- Front half of a cable reel's drum. It stores 8 mm cable, anchors its inner end, and houses the slip rings.
- Datum: drum axis (y up) and the joint with the rear half, whose barrel is 199 mm across there.
- Rear half: 3 mm web with a 27.2 mm bore, a 7.3 mm hole 45 mm below the axis, and pilots for 3.5 mm screws at 92 mm radius, at 60, 160, 240 and 340°. A low gate stub stands 27 mm below the axis.
- Fixed axle: 20 mm, greased; a shim faces this half at 37 mm.
- Ring carrier: back face at 28 mm, four 3.5 mm screws at 86 mm radius, at 45° and every 90° from there.
- Five-pole terminal block, 58 x 20 mm, behind the carrier, on two 2.9 mm screws 36 mm apart.
- Cable clamp: two 3.5 mm screws 24 mm apart. Cable grommet: for an 11 mm hole in a 3 mm wall.
- Housing: 166 mm radius, ribs at 64 mm. A fixed skirt of 100.2 mm inner radius ends at 55 mm; no 1 mm wire may pass it to the rings.
- Winding width 50 mm; cable tug 250 N.
- 20,000 a year.

The cable's anchorage shapes this half. A 250 N tug must not reach the clamp in full, so the cable enters the core over a horn, passes a grommet hole and goes half round a snubber. Both have a 25 mm radius, three cable diameters. At a friction of 0.3, the snubber alone cuts the pull to 1/2.6.

The rest is a 3 mm web, a core 200 mm across at the flange and a ribbed flange of 164 mm radius, with windows that cool the cable. A spigot and a dowel locate the rear half, and a shallow relief clears its gate stub. The hub's bore tapers to 20.3 mm at the front end, where it runs on the axle.

A collar of 98.6 mm radius runs 5 mm deep in the skirt. The gap is 1.6 mm, but a wire would have to turn a corner to use it. Posts carry the ring carrier and terminals.

It is moulded in flame-retardant glass-filled nylon. The cable's bay is open to the joint, so only the grommet hole needs a slide.

CAD program (CadQuery, mm):

```python
"""Ring drum."""

from math import cos, radians, sin, sqrt, tan
import cadquery as cq

CENTRE = [(0, 0)]
PLAY = 0.3


def polar(r, angle, origin=(0, 0)):
    return origin[0] + r * cos(radians(angle)), origin[1] + r * sin(radians(angle))


WALL = 3
PILOT = {2.9: 2.3, 3.5: 2.8, 4.2: 3.4}
SCREW_HOLE = 3.8
CABLE_D = 8
AXLE_D = 20  # drawn bar h9, for DIN 471 circlips
CORE_R, FLANGE_R, DRUM_H, FLANGE_RIB = 100, 164, 50, 4
HUB_D = 27
BORE = AXLE_D + PLAY
HUB_Z = 36
TIE_R = 92
DOWEL_AT = (0, -45)
DOWEL_D = 7
TIE_ANGLES = (60, 160, 240, 340)  # as the pilots in the rear half
DRUM_GATE, GATE_RELIEF = (0, -HUB_D), (11, 0.8)  # this half is relieved over the rear half's gate stub
TIES = [polar(TIE_R, a) for a in TIE_ANGLES]
BEND_R, SNUBBER_Z, HORN_ANGLE = 25, 22, 143
HORN_AT, CABLE_R = polar(CORE_R - BEND_R, HORN_ANGLE), BEND_R + CABLE_D / 2
BAY_X, BAY_Y, BAY_H = -20, 33, 21
ENTRY_Z = 12
ENTRY_D = 11
COLLAR_R = 98.6
COLLAR_Z = 60
RING_Z = 31
CARRIER_Z = RING_Z - WALL
CARRIER_SCREWS = [polar(86, a) for a in range(45, 360, 90)]
TERMINAL_PITCH = 36
DRUM_TERMINAL_X, DRUM_TERMINAL_Z, DRUM_CLAMP = 62, 10, (CABLE_R, 42)
DRUM_TERMINAL_SCREWS = [(DRUM_TERMINAL_X, side * TERMINAL_PITCH / 2) for side in (1, -1)]
CLAMP_PITCH = 24
CLAMP_H = 9.5
SADDLE = 3


def pair(pitch, y, x=0):
    return [(x - pitch / 2, y), (x + pitch / 2, y)]


def posts(points, d, z0, z1, draft=0.6):
    """Round bosses or cored holes, d across at z0 and narrowing toward z1."""
    height = abs(z1 - z0)
    cone = cq.Solid.makeCone(
        d / 2,
        d / 2 - height * tan(radians(draft)),
        height,
        cq.Vector(0, 0, z0),
        cq.Vector(0, 0, 1 if z1 > z0 else -1),
    )
    return cq.Workplane("XY").pushPoints(points).eachpoint(lambda loc: cone.moved(loc))


def holes(points, d, z0, z1):
    return cq.Workplane("XY", origin=(0, 0, z0)).pushPoints(points).circle(d / 2).extrude(z1 - z0)


def pilots(points, screw, z0, z1):
    """Cored holes for tapping screws, open at z0."""
    return posts(points, PILOT[screw], z0, z1)


def turned(*points):
    """A solid of revolution about Z from (r, z) corners."""
    return cq.Workplane("XZ").polyline(points).close().revolve(360, (0, 0, 0), (0, 1, 0))


def clamp_seat(part, x, y, z):
    """Two bosses and a saddle for a cable clamp, on a floor at z."""
    return (
        part.union(posts(pair(CLAMP_PITCH, y, x), 7.5, z - 1, z + CLAMP_H))
        .union(cq.Workplane("XY", origin=(x, y, z + SADDLE / 2)).box(14, 2, SADDLE))
        .cut(pilots(pair(CLAMP_PITCH, y, x), 3.5, z + CLAMP_H, z - WALL))
    )


def drum_half():
    """Web, core and ribbed flange, with windows that cool the cable."""
    back = DRUM_H + WALL
    drum = turned(
        (BORE / 2, 0), (CORE_R - 0.6, 0), (CORE_R, DRUM_H), (FLANGE_R, DRUM_H),
        (FLANGE_R - 0.2, back + FLANGE_RIB), (FLANGE_R - 2.6, back + FLANGE_RIB),
        (FLANGE_R - 2.8, back), (CORE_R - WALL, back), (CORE_R - WALL - 0.6, WALL), (BORE / 2, WALL),
    )
    # the corner between core and flange
    drum = drum.edges(
        cq.selectors.BoxSelector(
            (-CORE_R - 1, -CORE_R - 1, DRUM_H - 1), (CORE_R + 1, CORE_R + 1, DRUM_H + 1), boundingbox=True
        )
    ).fillet(0.8)
    ribs = (
        cq.Workplane("XY", origin=(0, 0, back - 1))
        .polarArray((CORE_R + FLANGE_R) / 2 + 1, 0, 360, 12)
        .rect(FLANGE_R - CORE_R - 5, 2.2)
        .extrude(FLANGE_RIB + 0.5, taper=1)
    )
    windows = (
        cq.Workplane("XY", origin=(0, 0, DRUM_H))
        .polarArray((CORE_R + FLANGE_R) / 2, 15, 360, 12)
        .rect(26, 36)
        .extrude(WALL)
        .edges("|Z")
        .fillet(6)
    )
    return drum.union(ribs).cut(windows)


def cable_bay(grow=0):
    """The bay in the core where the cable comes out, or what lies grow behind its walls. One side is the horn."""
    r, x, y = BEND_R - grow, BAY_X + grow, BAY_Y - grow
    horn_foot = (HORN_AT[0] + sqrt(r**2 - (HORN_AT[1] - y) ** 2), y)
    return (
        cq.Workplane("XY")
        .moveTo(*horn_foot)
        .lineTo(x, y)
        .lineTo(x, CORE_R + 10)
        .lineTo(*polar(CORE_R + 10, HORN_ANGLE))
        .lineTo(*polar(r, HORN_ANGLE, HORN_AT))
        .threePointArc(polar(r, 60, HORN_AT), horn_foot)
        .close()
        .extrude(BAY_H + grow, taper=0.6)
    )


back = DRUM_H + WALL
bay = cable_bay(WALL).intersect(cq.Workplane("XY").circle(CORE_R - WALL / 2).extrude(DRUM_H, both=True))

snubber_y = 5
outer_x = sqrt(BEND_R**2 - snubber_y**2)
inner_x = sqrt((BEND_R - WALL) ** 2 - snubber_y**2)
snubber = (
    cq.Workplane("XY", origin=(0, 0, 1))
    .moveTo(-outer_x, snubber_y)
    .threePointArc((0, -BEND_R), (outer_x, snubber_y))
    .lineTo(inner_x, snubber_y)
    .threePointArc((0, WALL - BEND_R), (-inner_x, snubber_y))
    .close()
    .extrude(SNUBBER_Z - 1, taper=0.6)
)

p = drum_half().union(bay).cut(cable_bay())
p = p.edges(cq.selectors.NearestToPointSelector((BAY_X, CORE_R - 2, BAY_H / 2))).fillet(WALL)
p = p.cut(
    cq.Workplane("XZ", origin=(-CABLE_R, BAY_Y - WALL / 2, ENTRY_Z)).circle(ENTRY_D / 2).extrude(WALL, both=True)
)
p = p.union(snubber)
p = p.union(
    turned((CORE_R - WALL, back), (COLLAR_R, back), (COLLAR_R - 0.1, COLLAR_Z), (CORE_R - WALL + 0.1, COLLAR_Z))
)
p = p.union(posts(CENTRE, HUB_D, 1, HUB_Z))
p = p.union(posts(CENTRE, HUB_D, 1, PLAY - WALL))  # a spigot and a dowel locate the rear half
p = p.union(posts([DOWEL_AT], DOWEL_D, 1, PLAY - WALL))
p = p.cut(posts([DRUM_GATE], GATE_RELIEF[0], 0, GATE_RELIEF[1], 45))
p = p.cut(posts(CENTRE, BORE + 0.75, -WALL, HUB_Z, 0.55))
p = p.union(posts(CARRIER_SCREWS, 7.8, 1, CARRIER_Z))
p = p.cut(pilots(CARRIER_SCREWS, 3.5, CARRIER_Z, WALL))
p = p.union(posts(DRUM_TERMINAL_SCREWS, 7, 1, DRUM_TERMINAL_Z))
p = p.cut(holes(DRUM_TERMINAL_SCREWS, PILOT[2.9], 0, DRUM_TERMINAL_Z))
p = clamp_seat(p, *DRUM_CLAMP, WALL)
p = p.cut(holes(TIES, SCREW_HOLE, 0, WALL))

result = p
```
